This is the top plate of the base's nose, under the injection unit, among hot spatter, oil and die spray.

Sizes are in mm from the middle of its rear edge, at the bed. It lies on webs, bands and an end wall that reach 345 to each side and 1,440 forward.
- Platen stops, 140 wide, are welded on at the rear edge, 230 to each side.
- 325 forward: hand access below, under a 380 x 360 cover. Its ten M10 screws lie at ±57 and ±170 by ±160, and at ±170 on the centreline.
- 830 forward: a 76 oil tube from below. Above it a gland with a 94 O-ring guides a sliding pipe; four M12 screws on a 128 circle reach 20 down.
- 1,213 forward, 275 to the operator's side: a 27 water pipe.
- 1,165 forward, 90 to the far side: a 14 cable.
- 1,255 to 1,430: the unit's welded seat, carrying 14 kN over a cross wall.

60 a year.

Most of this plate's work is to hold other things in the right place, so it is a flat S235 plate, 1,440 x 690 x 25 mm, with every opening but the screw holes laser cut. The injection unit's weight passes through its seat into the cross wall below and hardly bends the deck.

The thickness follows from the gland. Its M12 screws reach 20 mm down, and 25 mm gives them full thread without nuts underneath.

The access opening is 300 x 280 mm with 30 mm corners. That leaves the cover a 40 mm land all round, with the screws in the middle of it. The oil tube's hole is 77.5 mm, so flat plate remains inside and outside the gland's O-ring. The water pipe's hole is 28.5 mm. Both are 1.5 mm larger than their tubes, which can come nearly 1 mm over size: with holes of 76 and 27 mm the deck might not drop over them. The welds close the gap. The cable gets a 40 mm hole.

The M10 and M12 holes are drilled and tapped after the base has been welded. Welding pulls the plate about, and the gland has to line up with a pipe that slides through it. Nor can the gland's O-ring be trusted to seal on rolled plate that welding has pulled. So a circle of 165 mm round the oil tube is milled flat after welding, no more than 1 mm deep, which leaves 24 mm for the screws. The gland sits that much lower, which the sliding pipe allows.

CAD program (FreeCAD, mm):

```python
"""Deck.

x runs forward and is 335 at the rear edge, from which the brief measures. y is 0 on the centreline and negative on the operator's side; z is 0 on the top face."""

import math
import FreeCAD as App
import Part
from FreeCAD import Vector


def grid(us, vs):
    return [(u, v) for u in us for v in vs]


def polar(r, angle, u=0, v=0):
    return u + r * math.cos(math.radians(angle)), v + r * math.sin(math.radians(angle))


def circle(d, count, start=0, u=0, v=0):
    return [polar(d / 2, start + 360 * k / count, u, v) for k in range(count)]


def moved(places, to):
    return [(u + to[0], v + to[1]) for u, v in places]


BASE_STEP = 335
BASE_FRONT = 1775
NOSE_HALF = 345
DECK_T = 25
HATCH_X = 660
HATCH_SCREWS = [p for p in grid((-170, -57, 57, 170), (-160, 0, 160)) if p[1] or abs(p[0]) > 100]
MANHOLE = (300, 280, 30)
OUTLET_LINE_D = 76
OUTLET_X = 1165
OUTLET_GLAND_SCREWS = circle(128, 4, 45)
SHOT_CABLE_HOLES = ((-150, 540), (1500, 90), (90, 850))
TIP_WATER_AT = (1548, -275)
TIP_LINE = (27, 4)
TUBE_ROOM = 1.5  # lets the deck drop over tubes that are over size
GLAND_FACE = (165, 1)  # milled flat after welding, for the gland's O-ring: diameter, greatest depth


def block(x0, x1, y0, y1, z0, z1):
    return Part.makeBox(x1 - x0, y1 - y0, z1 - z0, Vector(x0, y0, z0))


def holes(d, a, b, places):
    return [Part.makeCylinder(d / 2, b - a, Vector(u, v, a)) for u, v in places]


def pad(w, h, r, a, b, place):
    """A rectangle with round corners."""
    u, v = place
    body = block(u - w / 2, u + w / 2, v - h / 2, v + h / 2, a, b)
    corners = [e for e in body.Edges if e.BoundBox.ZLength > (b - a) / 2]
    return body.makeFillet(r, corners)


deck = block(BASE_STEP, BASE_FRONT, -NOSE_HALF, NOSE_HALF, -DECK_T, 0)
deck = deck.cut(holes(GLAND_FACE[0], -GLAND_FACE[1], 0, [(OUTLET_X, 0)]))
cuts = [pad(*MANHOLE, -DECK_T, 0, (HATCH_X, 0))]
cuts += holes(10, -DECK_T, 0, moved(HATCH_SCREWS, (HATCH_X, 0)))
cuts += holes(OUTLET_LINE_D + TUBE_ROOM, -DECK_T, 0, [(OUTLET_X, 0)])
cuts += holes(12, -DECK_T, 0, moved(OUTLET_GLAND_SCREWS, (OUTLET_X, 0)))
cuts += holes(TIP_LINE[0] + TUBE_ROOM, -DECK_T, 0, [TIP_WATER_AT])
cuts += holes(40, -DECK_T, 0, [SHOT_CABLE_HOLES[1]])

result = deck.cut(cuts)
Part.show(result)
```
